- This link turns on a robot's elbow shaft and passes the pull of one levelling rod to another, so that the tool stays level.
- Datum: the elbow axis and the arm's mid-plane; x forward, y left, z up.
- The 70 mm shaft carries two bearings 30214 (125 mm outside, 26.25 wide), with their cones' backs at y 215 and 320. The lower arm ends at y 195. A cover with three M4 screws on a 141 mm circle closes the left side. A shaft seal 90 x 125 x 12, which runs on a 90 mm collar on the shaft, closes the right side, in the bearing's own bore from y 200 to 212.
- Front rod: 50 mm pin at x 506, z 215. The rod lies right of y 199. Load 13 kN.
- Rear rod: 50 mm pin at x -464, z 313. The rod lies left of y 295. Load 12 kN. Near the end of travel its shank passes 100 mm from the elbow axis, beyond y 306.
- Both pins are pressed in and need 50 mm of grip. Their heads, 64 mm across and 8 mm thick, bear on the lugs' backs, away from the rods.
- 300 a year.

The rods pull on opposite sides of the link, so a flat plate alone would twist on its shaft. I use a 40 mm plate centred at y 228, with a long hub from y 200 to 348 that spreads the bearings. A buttress, hollow from behind, ties the hub's outer end to the plate.

The rear rod acts 102 mm outside the plate's middle. Its 12 kN bends the neck of that lug with 1,220 N m, or about 50 MPa. That is moderate for A356 in the T6 state.

Sand casting forms lugs, hub and buttress in one piece. Pockets 12 mm deep on both faces leave a 16 mm web, which saves weight and evens the walls.

The hub is 174 mm across, so the rear rod's shank clears it. A 115 mm cored bore leaves a shoulder between the bearing seats, which are bored from both faces. Each lug gives its pin the full 50 mm.

The model, in build123d:

```python
"""Triangle."""

from collections import namedtuple
from math import acos, atan2, cos, degrees, hypot, radians, sin, tan
from build123d import *

REAR_LEVER, REAR_ANGLE = 560, 146
FRONT_LEVER, FRONT_ANGLE = 550, 23
DRAFT, STOCK, BLEND, LEAD_IN = 2, 4, 6, 0.8
EDGE_BREAK = 0.5  # on cut edges that a hand meets
CUP_GRIP = 0.05
PITCH = {4: 0.7, 5: 0.8, 6: 1, 8: 1.25, 10: 1.5, 12: 1.75, 16: 2, 20: 2.5}
SUNK_HEAD = 8.96  # ISO 10642, M4
WAYS = {"+X": (1, 0, 0), "-X": (-1, 0, 0), "+Y": (0, 1, 0), "-Y": (0, -1, 0), "+Z": (0, 0, 1), "-Z": (0, 0, -1)}
CENTRE = [(0, 0)]
Cut = namedtuple("Cut", "kind way level spots d depth frame", defaults=[Pos()])


def polar(radius, angle, about=(0, 0)):
    return about[0] + radius * cos(radians(angle)), about[1] + radius * sin(radians(angle))


def circle_of(count, across, start=0, about=(0, 0), without=()):
    return [polar(across / 2, start + 360 * k / count, about) for k in range(count) if k not in without]


def facing(way, level, spot=(0, 0)):
    """The place on a face, with z pointing out of it."""
    point = list(spot)
    point.insert("XYZ".index(way[1]), level)
    return Plane(tuple(point), x_dir=(0, 1, 0) if way[1] == "X" else (1, 0, 0), z_dir=WAYS[way]).location


def mouths(cut, lift=0):
    return [cut.frame * facing(cut.way, cut.level, spot) * Pos(0, 0, lift) for spot in cut.spots]


def rim(way, level, spots, radius, parting=0):
    """The edge that facing leaves round a cast boss, which has that radius at the parting."""
    return Cut("rim", way, level, spots, 2 * (radius - abs(level - parting) * tan(radians(DRAFT))), 3 * EDGE_BREAK)


REAR, FRONT = polar(REAR_LEVER, REAR_ANGLE), polar(FRONT_LEVER, FRONT_ANGLE)
Taper = namedtuple("Taper", "d D T B C roller count angle lean apex reach")
LARGE = Taper(70, 125, 26.25, 24, 21, 12.9, 20, 15.996, 14.144, -179.922, 199.5)  # 30214
Cap = namedtuple("Cap", "bore outside thick circle")
ELBOW_CAP = Cap(LARGE.D, 156, 4, 141)
GAP = 3
LUG_T = 50
LUG_R = 56
ROD_EYE_W = 70
ROD_TRACK = 50
REAR_LUG_Y, WRIST_LUG_Y = 292, 126  # the faces that the rods lie against
FRONT_LUG_Y = WRIST_LUG_Y + ROD_EYE_W + 2 * GAP
TRIANGLE_HUB, TRIANGLE_CONES, TRIANGLE_MID, TRIANGLE_HUB_R = (200, 348), (215, 320), 228, 87


def turned(profile):
    """A body of revolution about z through (radius, z) points."""
    with BuildPart() as body:
        with BuildSketch(Plane.XZ):
            Polygon(*profile, align=None)
        revolve(axis=Axis.Z)
    return body.part


def pitch_of(cut):
    return 1 if cut.kind == "port" else PITCH[cut.d]


def drilled_depth(cut):
    """Drill and depth under a drilled, reamed or tapped hole."""
    if cut.kind in ("tap", "port"):
        return round(cut.d - pitch_of(cut) + 0.01, 1), cut.depth + 3 * pitch_of(cut)
    return round(cut.d - 0.3, 1) if cut.kind == "ream" else cut.d, cut.depth


def machine(table):
    """Cuts the faces, seats and holes of a table into the part that is being built."""
    tools = []
    for cut in table.values():
        r = cut.d / 2
        drill, deep = drilled_depth(cut)
        point = [(drill / 2, -deep), (0, -deep - drill / 2 * tan(radians(20)))]
        profile = {"face": [(r, 0), (r, cut.depth), (0, cut.depth)],
                   "tap": [(r, 0), (r, -cut.depth), (drill / 2, -cut.depth), *point],
                   "seat": [(r + LEAD_IN, 0), (r, -LEAD_IN), (r, -cut.depth), (0, -cut.depth)],
                   "sunk": [(SUNK_HEAD / 2, 0), (r, r - SUNK_HEAD / 2), *point],
                   "rim": [(r - EDGE_BREAK - 1, 1), (r - EDGE_BREAK + cut.depth, -cut.depth), (r - EDGE_BREAK + 2 * cut.depth + 1, 1)],
                   "drill": [(r, 0), *point]}.get("tap" if cut.kind == "port" else cut.kind, [(r, 0), (r, -cut.depth), (0, -cut.depth)])
        tool = turned(profile if cut.kind == "rim" else [(0, 0), *profile])
        tools += [place * tool for place in mouths(cut)]
    add(tools, mode=Mode.SUBTRACT)


def cap_threads(cap, way, level, *spots):
    return Cut("tap", way, level, [hole for spot in spots for hole in circle_of(3, cap.circle, about=spot)], 4, 10)


def side_plane(y):
    return Plane.XZ.offset(-y)


def band(circles, plane=Plane.XY):
    """The outline that runs anticlockwise round circles (u, v, radius); a negative radius is a hollow."""
    normals = [degrees(atan2(b[1] - a[1], b[0] - a[0]) - acos((a[2] - b[2]) / hypot(b[0] - a[0], b[1] - a[1])))
               for a, b in zip(circles, circles[1:] + circles[:1])]
    with BuildSketch(plane) as sketch:
        with BuildLine():
            for k, (here, ahead) in enumerate(zip(circles, circles[1:] + circles[:1])):
                come, go = normals[k - 1], normals[k]
                sweep_angle = (go - come) % 360 if here[2] > 0 else -((come - go) % 360)
                ThreePointArc(*[polar(here[2], come + sweep_angle * f, here) for f in (0, 0.5, 1)])
                Line(polar(here[2], go, here), polar(ahead[2], go, ahead))
        make_face()
    return sketch.sketch


def wing(circles, start, end, edge):
    """A cast plate that rises with draft from y = start to y = end, where its edge is rounded."""
    with BuildPart() as body:
        extrude(band(circles), abs(end - start), taper=DRAFT)
        fillet(body.faces().sort_by(Axis.Z)[-1].edges(), edge)
        if end > start:
            mirror(about=Plane.XY, mode=Mode.REPLACE)
    return side_plane(start) * body.part


def slab(circles, y0, y1, edge):
    """A cast plate between y0 and y1, parted in its middle."""
    with BuildPart() as body:
        for y in (y0, y1):
            add(wing(circles, (y0 + y1) / 2, y, edge))
    return body.part


def drum(radius, low, high, parting, edge=3):
    """A cast boss about z, with draft both ways from the parting."""
    levels = [low, parting, high] if low < parting < high else [low, high]
    widest = min(max(parting, low), high)
    with BuildPart() as body:
        with BuildSketch(Plane.XZ) as half:
            Polygon((0, low), *[(radius - abs(z - widest) * tan(radians(DRAFT)), z) for z in levels], (0, high), align=None)
            fillet([v for v in half.vertices() if v.X > 1 and abs(v.Y - parting) > 0.1], edge)
        revolve(axis=Axis.Z)
    return body.part


def boss(spot, radius, y0, y1, parting, edge=3):
    return facing("+Y", 0, spot) * drum(radius, y0, y1, parting, edge)


def cross_bar(spot, d, y0, y1):
    return Solid.make_cylinder(d / 2, y1 - y0, Plane(facing("+Y", y0, spot)))


TRIANGLE_CUPS = (TRIANGLE_CONES[0] + LARGE.T, TRIANGLE_CONES[1] - LARGE.T)
TRIANGLE_CUTS = {
    "inner hub face": Cut("face", "-Y", TRIANGLE_HUB[0], CENTRE, 190, STOCK + 1),
    "front lug face": Cut("face", "-Y", FRONT_LUG_Y, [FRONT], 2 * LUG_R + 6, STOCK + 1),
    "rear lug back": Cut("face", "-Y", REAR_LUG_Y - LUG_T, [REAR], 70, 40),
    "inner cup seat": Cut("seat", "-Y", TRIANGLE_HUB[0], CENTRE, LARGE.D - CUP_GRIP, TRIANGLE_CUPS[0] - TRIANGLE_HUB[0]),
    "outer hub face": Cut("face", "+Y", TRIANGLE_HUB[1], CENTRE, 190, STOCK + 1),
    "rear lug face": Cut("face", "+Y", REAR_LUG_Y, [REAR], 2 * LUG_R + 6, STOCK + 1),
    "front lug back": Cut("face", "+Y", FRONT_LUG_Y + LUG_T, [FRONT], 2 * LUG_R + 6, STOCK + 1),
    "outer cup seat": Cut("seat", "+Y", TRIANGLE_HUB[1], CENTRE, LARGE.D - CUP_GRIP, TRIANGLE_HUB[1] - TRIANGLE_CUPS[1]),
    "cap threads": cap_threads(ELBOW_CAP, "+Y", TRIANGLE_HUB[1], (0, 0)),
    "rear lug bore": Cut("seat", "+Y", REAR_LUG_Y, [REAR], ROD_TRACK, LUG_T + 1),
    "front lug bore": Cut("seat", "+Y", FRONT_LUG_Y + LUG_T, [FRONT], ROD_TRACK, LUG_T + 1),
    "inner hub rim": rim("-Y", TRIANGLE_HUB[0], CENTRE, TRIANGLE_HUB_R, TRIANGLE_MID),
    "outer hub rim": rim("+Y", TRIANGLE_HUB[1], CENTRE, TRIANGLE_HUB_R, TRIANGLE_MID),
    "inner front rim": rim("-Y", FRONT_LUG_Y, [FRONT], LUG_R, TRIANGLE_MID),
    "outer front rim": rim("+Y", FRONT_LUG_Y + LUG_T, [FRONT], LUG_R, TRIANGLE_MID),
    "rear rim": rim("+Y", REAR_LUG_Y, [REAR], LUG_R, TRIANGLE_MID),
}
TRIANGLE_CORE = 115


def triangle_skin():
    with BuildPart() as skin:
        add(slab([(0, 0, 82), (*FRONT, LUG_R - 8), (*REAR, LUG_R - 8)], TRIANGLE_MID - 20, TRIANGLE_MID + 20, 8))
        for pocket in ([(175, 150, 22), (350, 200, 12), (150, 215, 22)], [(-150, 185, 22), (-110, 245, 22), (-300, 278, 12)]):
            for way, level in (("+Y", TRIANGLE_MID - 21), ("-Y", TRIANGLE_MID + 21)):
                add(wing(pocket, level, level + 13 * WAYS[way][1], 5), mode=Mode.SUBTRACT)
        foot = band([(0, 0, 70), (125, 95, 24), (10, 225, 30), (-115, 130, 24)], side_plane(TRIANGLE_MID + 10))
        crown = band([(0, -5, 58), (40, 25, 24), (3, 42, 30), (-36, 30, 24)], side_plane(TRIANGLE_HUB[1] - 12))
        loft([foot, crown])  # buttress
        add(boss((0, 0), TRIANGLE_HUB_R, TRIANGLE_HUB[0] - STOCK, TRIANGLE_HUB[1] + STOCK, TRIANGLE_MID))
        fillet(skin.edges(Select.NEW), BLEND)
        add(boss(FRONT, LUG_R, FRONT_LUG_Y - STOCK, FRONT_LUG_Y + LUG_T + STOCK, TRIANGLE_MID))
        fillet(skin.edges(Select.NEW), BLEND)
        add(boss(REAR, LUG_R, TRIANGLE_MID - 24, REAR_LUG_Y + STOCK, TRIANGLE_MID))
        fillet(skin.edges(Select.NEW), BLEND)
    return skin.part


def triangle_room():
    """The buttress is hollow from behind."""
    with BuildPart() as room:
        mouth = band([(92, 50, 12), (120, 98, 16), (8, 218, 16), (-112, 128, 16), (-88, 56, 12), (0, 0, -89)], side_plane(TRIANGLE_MID - 30))
        floor = band([(74, 70, 7), (60, 88, 8), (4, 114, 10), (-54, 92, 8), (-68, 76, 7), (0, 0, -92)], side_plane(TRIANGLE_MID + 60))
        loft([mouth, floor])
    return room.part


with BuildPart() as triangle:
    add(triangle_skin())
    add(triangle_room(), mode=Mode.SUBTRACT)
    add(cross_bar((0, 0), TRIANGLE_CORE, TRIANGLE_HUB[0] - 10, TRIANGLE_HUB[1] + 10), mode=Mode.SUBTRACT)
    machine(TRIANGLE_CUTS)

result = triangle.part
```
